A robot's paint can sits in a tipping cradle. Design the upright that carries the cradle. The datum is the can's axis; heights are above the floor.

- A fixed carrier, 77 mm wide inside and open to the rear, has rear faces 12.5 mm behind the axis. M5 nuts sit there at ±51, heights 285 and 350. The upright must shift 37 mm down and 13 up, under the carrier's ceiling at height 448.
- The cradle, 70 mm wide, hangs on 7 mm bushes 7 mm ahead of the axis, at height 89. It tips back 20° and must stop there.
- A 40 mm square housing on its front stands 35 to 75 mm ahead, up to height 182.
- A plate above the can has three M5 tabs, facing forwards and 45° to each side, 36 mm from the axis. From height 334 they move 53 down and 90 up. They push up with 63 N.
- A catch bracket needs two M4 holes at +52, on the robot's right, heights 206 and 242.
- Paint, solvent and rain; 200 a year.

The three tabs want three flat walls, so the section is half an octagon, 72 mm wide inside. That leaves 1 mm each side of the cradle, and its 75 mm outside slides in the carrier. Laser-cut 304, 1.5 mm thick, takes eight bends and needs no paint under solvent.

Flanges run out to ±66 mm and lie on the carrier's faces. Lips of 10 mm stiffen their edges. Four slots, 5.5 mm wide, give the 50 mm of height setting.

Three long slots take the can plate's bolts from height 281 to 424, a travel of 143 mm. The sheet ends at 432 to close them; raised by 13 mm it reaches 445, 3 mm below the ceiling.

Below height 199 the front is cut away for the housing. That edge is also the stop: tipped by 20°, the housing's roof meets the wall there, (182 − 89) / cos 20° + 30.5 × tan 20° = 110 mm above the pivot.

The flanges narrow to ±49 mm at the foot.

The part in build123d (millimetres):

```python
"""Tool channel."""

from math import cos, radians, sin, tan
from build123d import *

CLEAR = {2.5: 2.9, 3: 3.4, 4: 4.5, 5: 5.5, 8: 8.2, 12: 12.2}
SHEET_T = 1.5
CAN_Z = 107
CAN_BODY = 210
TOOL_FOOT = CAN_Z - 30
CHANNEL_IN = 36
FACET = tan(radians(22.5))
FLANGE_X, CHANNEL_Y, LIP, CHANNEL_Z, TAPER = 14, 66, 10, (TOOL_FOOT, 432), (195, 49)  # where the flanges begin to narrow, and to what
HEIGHT_BOLTS, HEIGHT_RANGE = [(y, z) for y in (-51, 51) for z in (285, 350)], (-37, 13)
CAN_GAP = 3  # anything from 2 to 4 serves; the shortest can rises 1.6 as the cradle swings shut
CAN_PLATE_Z = CAN_Z + CAN_BODY + CAN_GAP
CAN_PLATE_RANGE = (-53, 90)
CAN_BOLT_Z = 14
CAN_FACETS = (135, 180, 225)
PIVOT_X = -7
PIVOT_Z = TOOL_FOOT + 12
TIP_ANGLE = 20
PIVOT_HOLE = 7.2
CATCH_Z = 224
BRACKET_SCREWS = [(52, CATCH_Z + z) for z in (-18, 18)]
SOLENOID_Z = (TOOL_FOOT + 51, TOOL_FOOT + 101)
HOUSING_Z = (TOOL_FOOT, SOLENOID_Z[1] + 4)
WINDOW_Z = PIVOT_Z + (HOUSING_Z[1] - PIVOT_Z) / cos(radians(TIP_ANGLE)) + (PIVOT_X + CHANNEL_IN + SHEET_T) * tan(radians(TIP_ANGLE))  # the housing's roof stops here
X, Y, Z = Vector(1, 0, 0), Vector(0, 1, 0), Vector(0, 0, 1)
ADD, CUT = Mode.ADD, Mode.SUBTRACT
FROM_FLOOR = (Align.CENTER, Align.CENTER, Align.MIN)


def outline(points, plane=Plane.XY):
    """A face through its corners (u, v); a third number rounds that corner."""
    with BuildSketch(plane) as sketch:
        Polygon(*[p[:2] for p in points], align=None)
        for p in points:
            if len(p) > 2:
                fillet(sketch.vertices().sort_by_distance((p[0], p[1], 0))[0], p[2])
    return sketch.sketch


def mirrored(half):
    """The corners given, and back along their mirror image in v."""
    return half + [(p[0], -p[1], *p[2:]) for p in reversed(half)]


def folded(line, t, plane=Plane.XY):
    """The section of a bent sheet that lies to the left of line; each bend has one thickness of inside radius."""
    points = [Vector(*p) for p in line]
    ways = [(b - a).normalized() for a, b in zip(points, points[1:])]
    near, far = [], []
    for p, a, b in zip(points, ways[:1] + ways, ways + ways[-1:]):
        q, turn = p + Z.cross(a + b) * (t / (1 + a.dot(b))), a.cross(b).Z
        radii = [(), ()] if abs(turn) < 1e-6 else [(2 * t,), (t,)] if turn > 0 else [(t,), (2 * t,)]
        near.append((p.X, p.Y, *radii[0]))
        far.append((q.X, q.Y, *radii[1]))
    return outline(near + far[::-1], plane)


def slotted(start, end, width, plane):
    with BuildSketch(plane) as sketch:
        SlotCenterPoint(((start[0] + end[0]) / 2, (start[1] + end[1]) / 2), end, width)
    return sketch.sketch


def level(z):
    return Plane.XY.offset(z)


def polar(r, angle, z=0):
    return Vector(r * cos(radians(angle)), r * sin(radians(angle)), z)


def facing(at, way):
    """The place of a part whose own z points along way."""
    return Plane(at, z_dir=way).location


def rods(places, way, d, length, mode=ADD):
    with Locations(*[facing(at, way) for at in places]):
        Cylinder(d / 2, length, align=FROM_FLOOR, mode=mode)


def holes(places, way, d, depth):
    rods(places, way, d, depth, CUT)


def block(xs, ys, zs, mode=ADD):
    with Locations((sum(xs) / 2, sum(ys) / 2, sum(zs) / 2)):
        Box(*[abs(b - a) for a, b in (xs, ys, zs)], mode=mode)


def round_corners(part, corners, r):
    """Rounds a sheet's corners, each given by a point half way through the sheet."""
    fillet([part.edges().sort_by(lambda edge: (edge @ 0.5 - Vector(p)).length)[0] for p in corners], r)


def facet(angle, r):
    """The upright plane at r from the can's axis that looks outward at that angle; v is the height."""
    return Plane(polar(r, angle), x_dir=polar(1, angle + 90), z_dir=polar(1, angle))


t, a, (low, high) = SHEET_T, CHANNEL_IN, CHANNEL_Z
half = [(FLANGE_X - LIP, -CHANNEL_Y), (FLANGE_X, -CHANNEL_Y), (FLANGE_X, -a), (-a * FACET, -a), (-a, -a * FACET)]
with BuildPart() as part:
    extrude(folded(mirrored(half), t, level(low)), high - low)
    block((-2 * a, -a * FACET + 1), (-a - t - 1, a + t + 1), (low, WINDOW_Z), CUT)
    for s in (-1, 1):
        extrude(outline([(s * TAPER[1], low), (s * (CHANNEL_Y - 4.5), TAPER[0]), (s * (CHANNEL_Y + 1), TAPER[0]), (s * (CHANNEL_Y + 1), low)], Plane.YZ),
                FLANGE_X + 1, mode=CUT)
    for y, z in HEIGHT_BOLTS:
        extrude(slotted((y, z - HEIGHT_RANGE[1] + 0.25), (y, z - HEIGHT_RANGE[0] - 0.25), CLEAR[5], Plane.YZ.offset(FLANGE_X)), -t, mode=CUT)
    round_corners(part, [(FLANGE_X - t / 2, s * TAPER[1], low) for s in (-1, 1)], 6)
    for angle in CAN_FACETS:
        z = CAN_PLATE_Z + CAN_BOLT_Z
        extrude(slotted((0, z + CAN_PLATE_RANGE[0] + 0.25), (0, z + CAN_PLATE_RANGE[1] - 0.25), CLEAR[5], facet(angle, a - 1)), t + 2, mode=CUT)
    holes([(PIVOT_X, -a - t, PIVOT_Z)], Y, PIVOT_HOLE, 2 * (a + t))
    holes([(FLANGE_X, y, z) for y, z in BRACKET_SCREWS], -X, CLEAR[4], t)

result = part.part
```
